- Bone of a robot's forearm, from the wrist twist servo to the wrist joint. Left and right arms use the same part: 100 a year.
- Datum: centre of the servo's output face, which looks down; z up, y forward.
- Servo output: 30 mm across, four M3 on 23 mm, with a 6 mm bore. A 2 mm lead comes out of it and must get to the side.
- Wrist: a 12 mm wide block tilts 25 degrees each way on a pin of 4 x 20 mm, along x at z = -153.
- Two linear actuators with 13 mm cases run beside the spar, 300 N each. Their upper balls are at x = ±13.5, y = -12, z = -27. Each ball's M3 stud has its shoulder 8.5 mm from the ball and a 4.5 mm thread.
- Covers: M3 from both sides at y = 1.5, z = -28 and -62.
- Load: 8 kg at z = -171, forearm level, turned any way.

The ball studs settle the thickness: 13.5 - 8.5 = 5 mm each side of the middle. So the spar is a 10 mm blade, which leaves 2 mm to each actuator case. Two stud threads of 4.5 mm meet in one through hole without touching. The cover screws share their holes in the same way.

I mill it from 7075 bar. A 30 mm flange, 4 mm thick, takes the servo's screws. Just below it a slot through the blade lets the lead out of the bore. That is the weakest place, with 9.2 mm of depth left: 78.5 N x 162 mm = 12.7 N m, and 12,700 / (9.2 x 10² / 6) = 83 MPa with the load square to the blade's faces. Turned along the blade's depth, the load meets a section modulus of 283 mm³: 12,700 / 283 = 45 MPa. At the worst slant the two add up at a front corner to √(83² + 45²) = 94 MPa, far below yield.

A nose at the back carries the studs. Further down the blade slims, and at the wrist it widens to a 20 mm fork with a 12.1 mm gap for the block. The pin is a press fit in the fork's ears.

The model, in CadQuery:

```python
"""Forearm spar."""

import math
import cadquery as cq

CLEARANCE = 3.4  # M3
THREAD = 3
SERVO_OUTPUT = 30
SERVO_BORE = 6
BRACKET = 4
STRUT = 126
LUG = 5

KNUCKLE = 12
KNUCKLE_PIN = 4
KNUCKLE_PIN_LENGTH = 20
KNUCKLE_EAR = 5
KNUCKLE_GAP, KNUCKLE_FORK = KNUCKLE / 2 + 0.05, KNUCKLE_PIN_LENGTH / 2

WRIST = -153
STRUT_Y = -12


def belt(*wheels):
    """A profile in YZ that runs anticlockwise round circles (y, z, radius); a negative radius is a hollow, 0 a corner."""
    tangents = []
    for (u0, v0, r0), (u1, v1, r1) in zip(wheels, wheels[1:] + wheels[:1]):
        tangents.append(math.atan2(v1 - v0, u1 - u0) - math.asin((r1 - r0) / math.hypot(u1 - u0, v1 - v0)))
    profile = cq.Workplane("YZ")
    for k, (u, v, r) in enumerate(wheels):
        a, b = tangents[k - 1], tangents[k]
        turn = (b - a) % math.tau if r > 0 else -((a - b) % math.tau)
        start, middle, end = [(u + r * math.sin(t), v - r * math.cos(t)) for t in (a, a + turn / 2, b)]
        profile = profile.lineTo(*start) if k else profile.moveTo(*start)
        if r:
            profile = profile.threePointArc(middle, end)
    return profile.close()


def make_forearm_spar():
    stud = WRIST + STRUT
    side = belt(
        (0, WRIST, KNUCKLE_EAR),
        (6, -80, 0),
        (6, -BRACKET, 0),
        (-10, -BRACKET, 0),
        (-10, -14, 0),
        (STRUT_Y, stud, 4.5),
        (-18, -52, -12),
        (-6, -80, 0),
    ).extrude(KNUCKLE_FORK, both=True)

    # the stem and its fork, seen along y
    half = [
        (LUG, -BRACKET),
        (LUG, WRIST + 24),
        (KNUCKLE_FORK, WRIST + 15),
        (KNUCKLE_FORK, WRIST - 6),
        (KNUCKLE_GAP, WRIST - 6),
        (KNUCKLE_GAP, WRIST + 11),
    ]
    front = (
        cq.Workplane("XZ")
        .polyline(half + [(-x, z) for x, z in reversed(half)])
        .close()
        .extrude(50, both=True)
        .edges("|Y")
        .edges(cq.selectors.BoxSelector((-11, -1, WRIST + 14), (11, 1, WRIST + 25)))
        .fillet(6)
        .edges("|Y")
        .edges(cq.selectors.BoxSelector((-7, -1, WRIST + 10), (7, 1, WRIST + 12)))
        .fillet(3.2)
    )

    flange = (
        cq.Workplane("XY")
        .circle(SERVO_OUTPUT / 2)
        .polarArray(23 / 2, 45, 360, 4)
        .circle(CLEARANCE / 2)
        .extrude(-BRACKET)
    )
    spar = side.intersect(front).union(flange)

    spar = spar.cut(cq.Workplane("XY").circle((SERVO_BORE + 0.6) / 2).extrude(-10))
    # the cable leaves the servo's bore here
    spar = spar.cut(cq.Workplane("YZ").center(0, -12).slot2D(6 + 6.8, 6.8, 90).extrude(KNUCKLE_FORK, both=True))
    spar = spar.cut(
        cq.Workplane("YZ").center(0, WRIST).circle((KNUCKLE_PIN - 0.02) / 2).extrude(KNUCKLE_FORK, both=True)
    )
    # the strut's stud and the shell's screws
    return spar.cut(
        cq.Workplane("YZ")
        .pushPoints([(STRUT_Y, stud), (1.5, -28), (1.5, -62)])
        .circle(THREAD / 2)
        .extrude(KNUCKLE_FORK, both=True)
    )


result = make_forearm_spar()
```
